Three planet gears in an exoskeleton's hip drive run on pins pressed into a carrier. Under load the pins lean. This part ties their free ends together and keeps the planets from sliding off.

Measured from the drive axis, with z = 0 on the carrier's pillar tops:

- Pins: 4 mm (0/-0.002), at radius 13.5, at 90°, 210° and 330°, true to a 0.02 zone. They end at z = 2.1, with a 0.3 chamfer.
- Pillars: 8 mm across, tapped M2.5, at radius 17, at 30°, 150° and 270°.
- Each pin takes 444 N sideways, 5.25 mm above the carrier; the pillar tops are 8.5 mm above it.
- A rotor nose 11 mm across spins through the middle. The rotor's disc spins at z = 2.9.
- A ring gear turns round the outside, with a 49.5 mm bore.
- It must go on by hand without matching parts. 20 a year, run in grease.

If this plate located the pins tightly, three pressed pins would seldom enter three holes. Pin and hole distances each scatter by about 0.02, together some 0.028. I ream the holes 4.03 H7, which leaves at least 0.030 of play. The pins then lean a little before the plate props them.

Taking the pin as free to pivot at the carrier, the plate gets at most 444 x 5.25 / 9.4 = 248 N. Over 4 x 1.8 mm of contact that is 34 MPa, little for 7075-T6.

The plate is 2.2 mm thick, so the pin ends stay 0.1 below its face and the rotor disc clears it by 0.7. Screw heads must not stand up either, hence countersinks. The 13 mm bore clears the rotor nose by 1 mm all round, and the 43 mm outside keeps clear of the ring gear.

All holes are made in one set-up, because their spacing is what matters.

The part in FreeCAD (millimetres):

```python
"""Carrier plate."""

import math

import FreeCAD as App
import Part
from FreeCAD import Vector

EDGE = 0.3  # lead-in and edge break
MODULE = 0.5
SUN_TEETH = 12
PLANET_TEETH = 42
PLANETS = 3
PLANET_R = MODULE * (SUN_TEETH + PLANET_TEETH) / 2
PIN_END_SEAT = 4.03  # reamed H7: the carrier plate slips over all three pressed pins at once, and props their ends under load
CARRIER_D = 43
PILLAR_R = 17
CARRIER_PLATE_T, CARRIER_PLATE_BORE = 2.2, 13
CLEAR = {2: 2.4, 2.5: 2.9, 3: 3.4, 4: 4.5, 5: 5.5, 6: 6.6}
SINK = 2.24  # ISO 10642 head, in diameters


def polar(radius, angle):
    return radius * math.cos(math.radians(angle)), radius * math.sin(math.radians(angle))


PIN_HOLES = [polar(PLANET_R, 90 + 360 * k / PLANETS) for k in range(PLANETS)]
PILLAR_HOLES = [polar(PILLAR_R, 30 + 360 * k / PLANETS) for k in range(PLANETS)]

plate = Part.makeCylinder(CARRIER_D / 2, CARRIER_PLATE_T)
top_edge = [e for e in plate.Edges if abs(e.CenterOfMass.z - CARRIER_PLATE_T) < 1e-4]
plate = plate.makeChamfer(EDGE, top_edge)
plate = plate.cut(Part.makeCylinder(CARRIER_PLATE_BORE / 2, CARRIER_PLATE_T + 2, Vector(0, 0, -1)))

for x, y in PIN_HOLES:
    plate = plate.cut(Part.makeCylinder(PIN_END_SEAT / 2, CARRIER_PLATE_T + 2, Vector(x, y, -1)))

# 90 degree countersinks, open at the top face
sink_r = SINK * 2.5 / 2
for x, y in PILLAR_HOLES:
    plate = plate.cut(Part.makeCylinder(CLEAR[2.5] / 2, CARRIER_PLATE_T + 2, Vector(x, y, -1)))
    plate = plate.cut(Part.makeCone(0, sink_r, sink_r, Vector(x, y, CARRIER_PLATE_T - sink_r)))

result = plate
Part.show(result)
```
